Core housing of a hobby servo; 200,000 a year. Millimetres: x, y from case centre, z from the standing plane.

- Shells meet it at z 5.9 and 26.5; panel opening 41.5 × 20.7. Four 2 mm screws pass at (±17.8, ±7.5).
- x −10.1: bearing, bore 6, underside z 26.1; output wheel, radius 8.52, same underside. Below, potentiometer 13 × 4.5, face z 19.4, 3 mm shaft up to z 32, pilot 4.5 × 1.8, peg 1.5 × 1.2 at y −5.2.
- x 0.7: 1.5 pin from z 19.7; first gear, radius 6.95, underside z 22.5.
- x 9.7: 1.5 pin from z 25; second gear, hollow 6.9 wide above z 24, thrust face z 28.1.
- x 8.95: motor 17 × 15, face z 19, boss 5 × 1.2, M1.6 screws at y ±5, pinion 3.8 wide up to z 23.8.
- Lead grommet: neck 5.6 × 2.7, x −20.4, z 5.9.

A jam pushes the x −10.1 axis sideways with 53 N and the x 0.7 axis with about 70 N. Warm, greasy.

Every gear axis starts here, so one moulding holds all their lower seats. PA6-GF30 stays stiff beside a warm motor, and injection moulding suits the volume.

A 1.2 mm deck at z 20.9 to 22.1 divides the shell, which is cored from both sides with 0.5° of draft on the outer walls. Above it a tower with a 6.02 mm stub takes the bearing.

The x 9.7 pin would land on the motor pinion, so a 6.4 mm hood spans the pinion and carries the pin in a boss up to z 28. The hood is cut away to let the first gear reach the pinion.

Both pin bores are 1.52 mm with three crush ribs on a 1.42 mm circle, which grip although moulded bores vary.

Two snap hooks catch the potentiometer 0.2 mm below its body, saving screws. A 0.8 mm tongue guides the top shell, and four 0.8 mm spigots locate the bottom one. The grommet's notch is 2.4 mm high over both shells, to squeeze the rubber.

The model, in build123d:

```python
"""Middle case."""

from collections import namedtuple
from math import radians, tan
from build123d import *

LENGTH, WIDTH, CORNER_R, WALL = 40.8, 20.1, 1.1, 1.2
LOW_SEAM = 5.9
SEAM = 26.5
SHOULDER = 35
DRAFT, DEEP_DRAFT = 1, 0.5
NARROWING = (SEAM - LOW_SEAM) * tan(radians(DEEP_DRAFT))  # of the middle case, each side
TONGUE_H, TONGUE_T, TONGUE_INSET, TONGUE_R, TONGUE_GAP = 0.8, 0.8, 0.65, 0.5, 5  # guides the top case on
SPIGOT_INSET = 0.6
SCREW_X = 17.8
SCREW_Y = 7.5
SCREW_HOLE = 2.3
POST_R = 2
SCREW_PLACES = [(sx * SCREW_X, sy * SCREW_Y) for sx in (-1, 1) for sy in (-1, 1)]
LEAD_IN = 0.3
SEAM_BREAK = 0.15
EDGE_R = 0.2
ROOT_R = 0.4
PIN_FIT = 0.08
PUSH_FIT = 0.02
PIN_SEAT_D = 1.52  # the gear pins' bores: a slip fit in the top case, with crush ribs in the deck
CRUSH_RIBS, CRUSH_RIB_R = 3, 0.2  # grooves in the seat's core pin form them, so they follow the seat's band
STACK_PLAY = 0.2  # along a stack of several pieces
Mesh = namedtuple("Mesh", "module pinion wheel shift pressure addendum backlash pinion_clearance wheel_clearance")
MESH_1 = Mesh(0.3, 10, 45, 0.35, 20, 1, 0.06, 0.25, 0.25)
MESH_3 = Mesh(0.4, 10, 35, 0.25, 25, 0.95, 0.1, 0.35, 0.3)
MESH_4 = Mesh(0.6, 9, 27, 0.25, 25, 0.95, 0.12, 0.3, 0.25)
OUTPUT_X = -10.1
MIDDLE_X = OUTPUT_X + MESH_4.module * (MESH_4.pinion + MESH_4.wheel) / 2
END_X = MIDDLE_X + MESH_3.module * (MESH_3.pinion + MESH_3.wheel) / 2
MOTOR_X = MIDDLE_X + MESH_1.module * (MESH_1.pinion + MESH_1.wheel) / 2
DECK, END_FLOAT = 22.1, 0.1
WHEEL_GAP, TIP_GAP = 0.6, 0.25  # under the output wheel; round a wheel's tips
GEAR_1_Z = 22.5
GEAR_1_H = 3.3
GEAR_3_Z = GEAR_1_Z + GEAR_1_H + END_FLOAT
GEAR_3_COLLAR = 0.2
PIN_D = 1.5
PIN_BOSS_D = 3.6
PIN_LEAD_IN = 0.15
MIDDLE_PIN_Z = 19.7
END_PIN_Z = 25
HOOD_D, HOOD_TOP, HOOD_ROOM_D, HOOD_ROOM_TOP, HOOD_BOSS_TOP = 6.4, 25.3, 4.3, 24.2, 28  # over the motor pinion
OUTPUT_Z = GEAR_3_Z + GEAR_3_COLLAR
BEARING_BORE = 6
BEARING_W = 2.5
TOWER_D, TOWER_BORE, TOWER_RIB_W, TOWER_RIB_H = 6.8, 3.6, 0.9, 3
MOTOR_D = 17
MOTOR_FACE = 19
MOTOR_BOSS_D = 5
MOTOR_BOSS_H = 1.2
MOTOR_SCREW_D = 1.6
MOTOR_SCREW_Y = 5
MOTOR_SCREW_PLACES = [(MOTOR_X, -MOTOR_SCREW_Y), (MOTOR_X, MOTOR_SCREW_Y)]
CRADLE_X, CRADLE_Z, CRADLE_T = MOTOR_X - 6.9, 12, 0.9
POT_D, POT_H, POT_FACE, POT_PILOT_D, POT_PILOT_H = 13, 4.5, 19.4, 4.5, 1.8
POT_PEG_D = 1.5
POT_PEG_H = 1.2
POT_PEG_R = 5.2
HOOK_W, HOOK_T, HOOK_BARB, HOOK_NOSE, HOOK_PLAY, HOOK_WINDOW = 3.5, 0.8, 0.4, 1.4, 0.05, 1.4  # two snap hooks hold the potentiometer
HOOK_R, HOOK_CATCH = POT_D / 2 + HOOK_PLAY, POT_FACE - POT_H - STACK_PLAY
SHUT_OFF = 3  # the lean of the hooks' sides, along which the mould's halves shut on each other
HOOK_TAPER = (DECK - WALL - HOOK_CATCH) * tan(radians(SHUT_OFF))  # each side, from the root to the barb
HOOK_ROOT_W = HOOK_W + 2 * HOOK_TAPER
NOTCH_W = 5.6
NOTCH_H = 2.4
ON_BASE = (Align.CENTER, Align.CENTER, Align.MIN)


def level(z):
    return Plane.XY.offset(z)


def case_outline(z, inset, radius):
    """The case's rounded rectangle at height z, inset from its size at the lower seam."""
    with BuildSketch(level(z)) as outline:
        RectangleRounded(LENGTH - 2 * inset, WIDTH - 2 * inset, radius)
    return outline.sketch


def corner_fields(z, reach):
    """Four rounded fields that run from `reach` inside each case screw out past the corner."""
    with BuildSketch(level(z)) as fields:
        with Locations([(x + (LENGTH / 4 - reach) * x / SCREW_X, y + (WIDTH / 4 - reach) * y / SCREW_Y) for x, y in SCREW_PLACES]):
            RectangleRounded(LENGTH / 2, WIDTH / 2, reach)
    return fields.sketch


def drafted(outline, to, draft=DRAFT):
    """A level outline drawn up or down to height `to`, narrowing by its draft."""
    solids = []
    for face in outline.faces():
        z = face.center().Z
        solid = Solid.extrude_taper(face if face.normal_at().Z > 0 else -face, (0, 0, abs(to - z)), draft)
        solids.append(solid if to > z else solid.mirror(level(z)))
    return Part(solids)


def room(opening, bottom, inset, draft=DRAFT):
    """The inside of a shell between its four screw posts, from the height of its opening to that of its bottom."""
    posts = corner_fields(bottom, POST_R + abs(bottom - opening) * tan(radians(draft)))
    with BuildPart() as inside:
        add(drafted(case_outline(opening, inset, CORNER_R), bottom, draft))
        fillet(inside.edges().group_by(Axis.Z)[-1 if bottom > opening else 0], ROOT_R)
        add(drafted(posts, opening, draft), mode=Mode.SUBTRACT)
    return inside.part


def spigot_outline(play):
    """The feet of the middle case's four posts, which locate the bottom cover."""
    return case_outline(LOW_SEAM, SPIGOT_INSET - play, TONGUE_R) & corner_fields(LOW_SEAM, POST_R + 0.1 + play)


def tip_radius(mesh):
    """Of the mesh's wheel."""
    return mesh.module * (mesh.wheel / 2 + mesh.addendum - mesh.shift)


def discs(z, d, places=((0, 0),)):
    with BuildSketch(level(z)) as outline:
        with Locations(*places):
            Circle(d / 2)
    return outline.sketch


def lead_in(d, at, into, size=LEAD_IN):
    """The cone that chamfers the mouth of a bore, which runs up (1) or down (-1) from there."""
    return Solid.make_cone(d / 2 + size, d / 2 - size, 2 * size, Plane(origin=at, z_dir=(0, 0, into)))


def seat(d, mouth, floor, x=0, y=0, size=LEAD_IN):
    """A plain bore with a lead-in at its mouth."""
    with BuildPart() as bore:
        extrude(discs(mouth, d, [(x, y)]), floor - mouth)
        add(lead_in(d, (x, y, mouth), 1 if floor > mouth else -1, size))
    return bore.part


def ribbed_seat(mouth, floor, x):
    """A blind bore in the deck, with crush ribs that grip a gear pin and a lead-in at its mouth."""
    with BuildPart() as bore:
        with BuildSketch(level(mouth)):
            with Locations((x, 0)):
                Circle(PIN_SEAT_D / 2)
                with PolarLocations((PIN_D - PIN_FIT) / 2 + CRUSH_RIB_R, CRUSH_RIBS):
                    Circle(CRUSH_RIB_R, mode=Mode.SUBTRACT)
        extrude(amount=floor - mouth)
        add(lead_in(PIN_SEAT_D, (x, 0, mouth), -1, PIN_LEAD_IN))
    return bore.part


def hook_windows(z):
    """The two openings in the deck through which the mould forms the hooks' barbs."""
    with BuildSketch(level(z)) as outline:
        with Locations([(OUTPUT_X + side * (HOOK_R - HOOK_WINDOW / 2), 0) for side in (-1, 1)]):
            Rectangle(HOOK_WINDOW, HOOK_ROOT_W)
    return outline.sketch


def notch_outline():
    """The grommet's notch, half in the middle case and half in the cover."""
    with BuildSketch(Plane.YZ.offset(-LENGTH / 2 - WALL)) as outline:
        with Locations((0, LOW_SEAM)):
            RectangleRounded(NOTCH_W, NOTCH_H, 0.4)
    return outline.sketch


foot, rim, waist, under = LOW_SEAM - TONGUE_H, SEAM + TONGUE_H, (LOW_SEAM + SEAM) / 2, DECK - WALL
output, middle, end, motor = [(OUTPUT_X, 0)], [(MIDDLE_X, 0)], [(END_X, 0)], [(MOTOR_X, 0)]
with BuildPart() as hood:  # carries the end pin over the motor pinion; the first gear passes clear of the pin's boss
    add(drafted(discs(DECK, HOOD_D, end), HOOD_TOP))
    add(drafted(discs(HOOD_TOP, 2 * (tip_radius(MESH_1) + TIP_GAP), middle), DECK, DEEP_DRAFT), mode=Mode.SUBTRACT)
    add(drafted(discs(HOOD_TOP, PIN_BOSS_D, end), HOOD_BOSS_TOP, DEEP_DRAFT))
with BuildPart() as tower:  # carries the lower bearing
    add(drafted(discs(DECK, TOWER_D, output), OUTPUT_Z, DEEP_DRAFT))
    extrude(discs(OUTPUT_Z, BEARING_BORE + PUSH_FIT, output), BEARING_W - 0.1)
    chamfer(tower.edges().group_by(Axis.Z)[-1], LEAD_IN)
    with BuildSketch(level(DECK)):
        with Locations(output):
            Rectangle(TOWER_RIB_W, WIDTH - 2 * WALL)
    extrude(amount=TOWER_RIB_H, taper=DEEP_DRAFT)
with BuildPart() as cradle:  # curved wall between motor and potentiometer
    add(drafted(discs(under, MOTOR_D + 2 * CRADLE_T + 0.5, motor), CRADLE_Z, DEEP_DRAFT))
    split(bisect_by=Plane.YZ.offset(CRADLE_X), keep=Keep.BOTTOM)
    with BuildSketch(level(under)) as wings:
        with Locations((CRADLE_X, 0)):
            Rectangle(CRADLE_T + 0.2, WIDTH - WALL)
    add(drafted(wings.sketch, CRADLE_Z, DEEP_DRAFT))
    add(drafted(discs(CRADLE_Z, MOTOR_D + 0.4, motor), under, DEEP_DRAFT), mode=Mode.SUBTRACT)
with BuildPart() as hook:  # about the output's axis; it tapers toward its barb
    with BuildSketch(Plane.XZ):
        Polygon((HOOK_R, under), (HOOK_R + HOOK_T + 0.15, under), (HOOK_R + HOOK_T, HOOK_CATCH - HOOK_NOSE), (HOOK_R + 0.2, HOOK_CATCH - HOOK_NOSE),
                (HOOK_R - HOOK_BARB, HOOK_CATCH - LEAD_IN), (HOOK_R - HOOK_BARB, HOOK_CATCH), (HOOK_R, HOOK_CATCH), align=None)
    extrude(amount=HOOK_ROOT_W / 2, both=True)
    with BuildSketch(Plane.YZ.offset(HOOK_R)):
        with Locations((0, under)):
            Trapezoid(HOOK_ROOT_W, under - HOOK_CATCH + HOOK_NOSE, 90 - SHUT_OFF, rotation=180, align=(Align.CENTER, Align.MIN))
    extrude(amount=WALL, both=True, mode=Mode.INTERSECT)
with BuildPart() as tongue:  # with a lead-in, and left out where the output wheel comes near the sides
    extrude(case_outline(SEAM, NARROWING + TONGUE_INSET, TONGUE_R), TONGUE_H)
    chamfer(tongue.edges().group_by(Axis.Z)[-1], EDGE_R)
    with Locations((OUTPUT_X, 0, SEAM)):
        Box(TONGUE_GAP, WIDTH, TONGUE_H, align=ON_BASE, mode=Mode.SUBTRACT)
with BuildPart() as case:
    add(drafted(case_outline(LOW_SEAM, 0, CORNER_R), SEAM, DEEP_DRAFT))
    chamfer(case.edges().group_by(Axis.Z)[-1], SEAM_BREAK)
    extrude(spigot_outline(0), -TONGUE_H)
    add(tongue)
    add([room(foot, under, WALL, DEEP_DRAFT), room(rim, DECK, NARROWING + TONGUE_INSET + TONGUE_T)], mode=Mode.SUBTRACT)
    add(drafted(discs(rim, 2 * (tip_radius(MESH_4) + TIP_GAP), output), OUTPUT_Z - WHEEL_GAP), mode=Mode.SUBTRACT)
    extrude(notch_outline(), 2.5 * WALL, mode=Mode.SUBTRACT)
    # screw holes, cored from both ends
    for z in (foot, rim):
        add(drafted(discs(z, SCREW_HOLE, SCREW_PLACES), waist, DEEP_DRAFT), mode=Mode.SUBTRACT)
    # on the deck: the first gear's thrust pad, the tower and the hood
    extrude(discs(DECK, PIN_BOSS_D, middle), GEAR_1_Z - END_FLOAT - DECK)
    add([tower, hood])
    # under the deck: motor seat, pin boss and cradle
    with BuildSketch(level(under)):
        with Locations(motor):
            Circle(MOTOR_BOSS_D / 2 + 1)
            SlotCenterToCenter(2 * MOTOR_SCREW_Y, 3.6, rotation=90)
        with Locations(middle):
            Circle(PIN_BOSS_D / 2)
    extrude(amount=MOTOR_FACE - under)
    add(cradle)
    # the potentiometer's seat and its two hooks
    with BuildSketch(level(under)):
        with Locations(output):
            Circle(POT_PILOT_D / 2 + WALL)
            Rectangle(TOWER_RIB_W, 2 * POT_PEG_R + 1)
            with Locations((0, -POT_PEG_R)):
                Circle(PIN_BOSS_D / 2)
    extrude(amount=POT_FACE - under)
    with Locations(output), PolarLocations(0, 2):
        add(hook)
    extrude(hook_windows(under), WALL, mode=Mode.SUBTRACT)
    # bores through the deck; the potentiometer's pilot and peg and the motor's boss fit size for size
    add(drafted(discs(POT_FACE, TOWER_BORE, output), SHOULDER, DEEP_DRAFT), mode=Mode.SUBTRACT)
    add([seat(POT_PILOT_D, POT_FACE, POT_FACE + POT_PILOT_H + STACK_PLAY, OUTPUT_X),
         seat(POT_PEG_D, POT_FACE, POT_FACE + POT_PEG_H + STACK_PLAY, OUTPUT_X, -POT_PEG_R, PIN_LEAD_IN),
         seat(MOTOR_BOSS_D, MOTOR_FACE, MOTOR_FACE + MOTOR_BOSS_H + STACK_PLAY, MOTOR_X, size=PIN_LEAD_IN)], mode=Mode.SUBTRACT)
    add(drafted(discs(MOTOR_FACE, HOOD_ROOM_D, motor), HOOD_ROOM_TOP, DEEP_DRAFT), mode=Mode.SUBTRACT)
    extrude(discs(MOTOR_FACE, MOTOR_SCREW_D + 0.2, MOTOR_SCREW_PLACES), DECK - MOTOR_FACE, mode=Mode.SUBTRACT)
    # seats of the two gear pins
    for x, floor, mouth in ((MIDDLE_X, MIDDLE_PIN_Z, GEAR_1_Z - END_FLOAT), (END_X, END_PIN_Z, HOOD_BOSS_TOP)):
        add(ribbed_seat(mouth, floor, x), mode=Mode.SUBTRACT)

result = case.part
```
